- Links a sliding sleeve to a mandrel that must turn freely in it; mandrel and holder come off together when the insert size is changed.
- Datum (mm): z = 0 at the sleeve's top face.
- Sleeve: M9 x 1, tapped 13.3 deep; top face 18.4 across with flats 12 apart.
- Mandrel: 5.0 rod with a 7.08 head that bears from above at z = 4.5. A snap ring in the rod, 5.8 across, sits below the holder, its groove starting at z = -12.2. Keep 0.4 between holder and groove.
- Knob: 14 across, pressed onto the mandrel's head, its underside at z = 5.5.
- The tool's head surrounds the sleeve up to z = 1 when latched. The holder is undone there by hand, or with a thin wrench if it sticks.
- Load: 7.5 kN, sleeve to mandrel head.
- Greased; 20,000 a year for this size.

The pull can go straight through a shoulder, so the thread only locates the holder and draws it back, and may stay finger tight. The hexagon sits on the sleeve, and the mandrel's head sits on the hexagon: 7,500/18.1 = 414 MPa under the head. Hardened 42CrMo4 takes that.

It is turned from 13 mm hexagon bar, so the wrench flats come with the stock. The hexagon is 4.5 mm high and stands 3.5 mm above the tool's head, of which 2.8 mm is full hexagon. A common 6 mm thick spanner won't go into the 4.5 mm between the tool's head and the knob; that is the price of a low head.

The 5.2 mm bore lets the rod spin and stops the snap ring. The shank is 11.8 mm long, which leaves the 0.4 mm above the ring's groove. A 2 mm relief under the hexagon lets it seat fully, and the thrust face is cut last.

The model, in CadQuery:

```python
"""Holder. z = 0 is the face that seats on the sleeve."""

from math import sqrt
import cadquery as cq

HOLDER_AF, HOLDER_HEX, HOLDER_CROWN = 13, 4.5, 0.7  # done up finger tight; a thin 13 mm wrench (2 mm jaws) fits with the tool latched
HOLDER_THREAD, HOLDER_SHANK, HOLDER_BORE = 9, 11.8, 5.2  # M9 x 1; the pull goes through the hexagon's seat
RELIEF = 2
RELIEF_DEPTH = 0.7
CHAMFER = 0.5
HOLDER_CORNER = HOLDER_AF / sqrt(3)


def turned(points):
    """A half section of (radius, z) points, revolved."""
    return cq.Workplane("XZ").polyline(points).close().revolve(360, (0, 0, 0), (0, 1, 0))


def screw_shank(d, root, length):
    """Half section of a fine thread under a shoulder at z = 0: relief, thread and lead."""
    return [(root / 2, 0), (root / 2, -RELIEF), (d / 2, -RELIEF), (d / 2, (d - root) / 2 - length), (root / 2, -length)]


flat, corner, bore = HOLDER_AF / 2, HOLDER_CORNER, HOLDER_BORE / 2
hexagon = cq.Workplane("XY").polygon(6, 2 * corner).extrude(HOLDER_SHANK, both=True)
holder = turned([(bore, HOLDER_HEX), (flat - CHAMFER, HOLDER_HEX), (corner + 0.05, HOLDER_HEX - HOLDER_CROWN),
                 (corner + 0.05, 0), *screw_shank(HOLDER_THREAD, HOLDER_THREAD - 2 * RELIEF_DEPTH, HOLDER_SHANK),
                 (bore, -HOLDER_SHANK)]).intersect(hexagon)

result = holder
```
